Each solar panel on a floating pool robot has to be fixed to the plastic deck beneath it, over its whole back.
- Panel: 311 x 119 mm, 2.5 mm thick, corners of 2 mm radius, 150 g.
- It lies in a recess 3.5 mm deep, and its top must be flush with the edge.
- A potted junction, 12 x 16 mm with 2 mm corners, hangs from the panel's back, centred 133 mm aft of the panel's centre, and passes down through an opening in the deck into the hull, which must stay dry. Nothing but this layer seals that opening.
- The deck grows 0.08 mm per metre and kelvin more than the panel, and warms by up to 45 K in the sun.
- Splashed with chlorinated water.
- 40,000 a year, fitted by hand.

Growth decides this one. Half a panel is 155 mm, so at 45 K the deck moves 0.56 mm past each end (0.08 x 0.155 x 45). A stiff glue line would turn that into stress in the panel; a soft layer simply shears.

I use double-sided closed-cell foam tape. The recess leaves exactly 1 mm under the panel, so that is its thickness, and the shear at the ends is a little over half of it.

The outline is 309 x 117 mm, 1 mm inside the panel's edge all round, so the tape doesn't show or catch if a hand places it slightly off. A window of 14 x 18 mm clears the junction by 1 mm. The tape round it seals the deck's opening: it is 14.5 mm wide at its narrowest, and closed cells don't soak water through. Outline and window are cut in one stroke of a steel-rule die.

The model, in build123d:

```python
"""Panel tape."""

import math
from build123d import *

SURROUND_T = 3.5
PANEL_L = 311
PANEL_W = 119
PANEL_T = 2.5
PANEL_X = 11
TAPE_T = SURROUND_T - PANEL_T  # foam tape, which takes up the deck's growth in the sun
JUNCTION_X = -122
JUNCTION_L = 12
JUNCTION_W = 16


def around(corners):
    """Each corner with the one before and the one after it."""
    return zip([corners[-1], *corners], corners, [*corners[1:], corners[0]])


def inset(corners, by, drop=0):
    """An outline moved inward in plan, its radii following, and lowered by drop."""
    hand = math.copysign(1, sum(b[0] * c[1] - c[0] * b[1] for _, b, c in around(corners)))
    moved = []
    for a, b, c in around(corners):
        u, v = Vector(b[0] - a[0], b[1] - a[1]).normalized(), Vector(c[0] - b[0], c[1] - b[1]).normalized()
        shift = Vector(0, 0, hand).cross(u + v) * by / (1 + u.dot(v))
        radius = b[-1] and max(b[-1] - by * math.copysign(1, hand * u.cross(v).Z), 0.3)
        moved.append((b[0] + shift.X, b[1] + shift.Y, *(z - drop for z in b[2:-1]), radius))
    return moved


def ring(corners):
    """A closed wire of lines and tangent arcs."""
    turns = []
    for a, b, c in around(corners):
        here = Vector(*b[:-1])
        back, on = (Vector(*a[:-1]) - here).normalized(), (Vector(*c[:-1]) - here).normalized()
        run = b[-1] / math.tan(math.acos(max(back.dot(on), -1)) / 2)
        turns.append((here + back * run, -back, here + on * run))
    edges = []
    for _, (start, way, end), (following, _, _) in around(turns):
        if start != end:
            edges.append(Edge.make_tangent_arc(start, way, end))
        edges.append(Edge.make_line(end, following))
    return Wire(edges)


def face(corners, plane=Plane.XY):
    return plane * Face(ring(corners))


def oblong(x0, x1, y0, y1, radius=0):
    return [(x0, y0, radius), (x1, y0, radius), (x1, y1, radius), (x0, y1, radius)]


TAPE = oblong(1 - PANEL_L / 2, PANEL_L / 2 - 1, 1 - PANEL_W / 2, PANEL_W / 2 - 1, 2)
TAPE_WINDOW = inset(oblong(JUNCTION_X - PANEL_X - JUNCTION_L / 2, JUNCTION_X - PANEL_X + JUNCTION_L / 2, -JUNCTION_W / 2, JUNCTION_W / 2, 2), -1)

with BuildPart() as part:
    with BuildSketch():
        add(face(TAPE))
        add(face(TAPE_WINDOW), mode=Mode.SUBTRACT)
    extrude(amount=TAPE_T)

result = part.part
```
